An operator lowers a loaded fixture plate, 25 kg in all, on to three precise ball seats that he cannot see. Two guides near one edge must lead it there. Heights are from the table's top.

- Table: 8 mm thick, with an 8 mm reamed hole for each guide. Nothing may stand out below.
- Plate: a round pocket above each guide, 12 mm wide and 6 mm deep. Its underside ends at 6 mm.
- The plate's balls hang 3.5 mm below it; their seats start at 4.5 mm, as vees 7.3 mm wide that point at the plate's centre, 140 mm from the guides' line. The guides stand 120 mm apart with one ball midway between them; the other two balls are 210 mm from that line, 140 mm to either side. The guides must engage before the balls arrive.
- Once seated, the plate must touch only its balls.
- A misplaced plate may land on one guide with its full 250 N.
- Chips and coolant; 400 a year.

A coned nose does the leading. It is a 10.5 mm cylinder up to a height of 8.5 mm and tapers to 4 mm above that, so it catches a 12 mm pocket that is up to 4 mm off. Its tip stands 11.5 mm above the table. The balls reach their seats when the plate is at 8 mm, so the nose is already 3.5 mm inside the pocket.

The cylinder is there for the two far balls. A plain cone from 10 mm to 4 mm would be 7.5 mm thick at 8 mm, which leaves 2.25 mm of play. Each guide is 60 mm from the middle of the pair, and the far vees are 219 mm from it, measured along the vee, so a twisted plate would put those balls 2.25 × 219 / 60 = 8.2 mm off. The vees catch 3.7 mm. The cylinder is 0.5 mm inside the pocket by then. It leaves 0.75 mm of play, and the far balls are at most 2.8 mm off.

In the final position the nose is still 0.75 mm clear all round and 0.5 mm short of the pocket's end. The 14 mm shoulder stops at 5.5 mm, 0.5 mm under the plate. The balls alone then locate it.

If the plate lands on one tip, 250 N on 12.6 mm² is 20 MPa, which 6061-T6 bears easily. Aluminium is also kind to the plate.

The spigot is 7.94 mm in diameter, bonded, and 7.5 mm long. The part is turned in two holdings.

The model, in build123d:

```python
"""Plate rest."""

from build123d import *

PITCH = {2: 0.4, 2.5: 0.45, 3: 0.5, 4: 0.7, 5: 0.8, 6: 1, 8: 1.25, 10: 1.5, 16: 2}  # ISO metric coarse
LEAD_IN = 0.3
TABLE_T = 8
SEAT_D = 14
SEAT_H = 4.5
SEAT_SPIGOT = (10, 8)
REST_H = 5.5
REST_NOSE = (10.5, 4, 6)
REST_GUIDE = 3  # the nose's cylinder, which enters the pocket before the balls reach their vees


def section(profile):
    """A half section through (r, z); a third number bends the way to that point round a centre on the axis at that z."""
    edges = []
    for a, b in zip(profile, profile[1:] + profile):
        p, q = Vector(a[0], 0, a[1]), Vector(b[0], 0, b[1])
        if len(b) == 3:
            c = Vector(0, 0, b[2])
            bulge = (p + q - c * 2) if (p + q - c * 2).length > 1e-6 else Vector(1, 0, 0)
            edges.append(Edge.make_three_point_arc(p, c + bulge.normalized() * (q - c).length, q))
        else:
            edges.append(Edge.make_line(p, q))
    return Face(Wire(edges))


def turned(profile, mode=Mode.ADD):
    return revolve(section(profile), Axis.Z, mode=mode)


def core_hole(h):
    """Tap drill and its depth."""
    pitch = h.pitch or PITCH[h.d]
    return round(h.d - pitch + 0.001, 1 if h.d != 2.5 else 2), h.depth + (0 if h.through else 2 * pitch)


def lead_in(h):
    return LEAD_IN if h.d > 2.5 else LEAD_IN / 2


def hole_profile(h):
    r = h.d / 2
    if h.kind == "sink":
        return [(0, 0), (r, 0), (0, r)]
    if h.kind == "ball":
        return [(0, 0), (r + LEAD_IN, 0), (r, LEAD_IN), (r, h.depth), (0, h.depth + r, h.depth)]
    if h.kind == "tap" and not h.through:
        core, deep = core_hole(h)
        return [(0, 0), (r, 0), (r, h.depth), (core / 2, h.depth), (core / 2, deep), (0, deep)]
    if h.kind in ("ream", "seat", "pilot"):
        return [(0, 0), (r + lead_in(h), 0), (r, lead_in(h)), (r, h.depth), (0, h.depth)]
    return [(0, 0), (r, 0), (r, h.depth), (0, h.depth)]


def drill(sets):
    tools = [(h, Solid.revolve(section(hole_profile(h)), 360, Axis.Z)) for h in sets]
    if tools:
        add([Plane(m, z_dir=h.way).location * tool for h, tool in tools for m in h.mouths], mode=Mode.SUBTRACT)


SPIGOT_L = TABLE_T - 0.5
PLATE_SEAT, PLATE_REST = ([(0, -SPIGOT_L), (r - 0.3, -SPIGOT_L), (r, 0.3 - SPIGOT_L), (r, 0), (SEAT_D / 2, 0), *head] for r, head in (
    (SEAT_SPIGOT[0] / 2, [(SEAT_D / 2, SEAT_H), (0, SEAT_H)]),
    (3.97, [(SEAT_D / 2, REST_H), (REST_NOSE[0] / 2, REST_H), (REST_NOSE[0] / 2, REST_H + REST_GUIDE), (REST_NOSE[1] / 2, REST_H + REST_NOSE[2]), (0, REST_H + REST_NOSE[2])])))
profile = PLATE_REST
holes = ()

with BuildPart() as piece:
    turned(profile)
    drill(holes)

result = piece.part
```
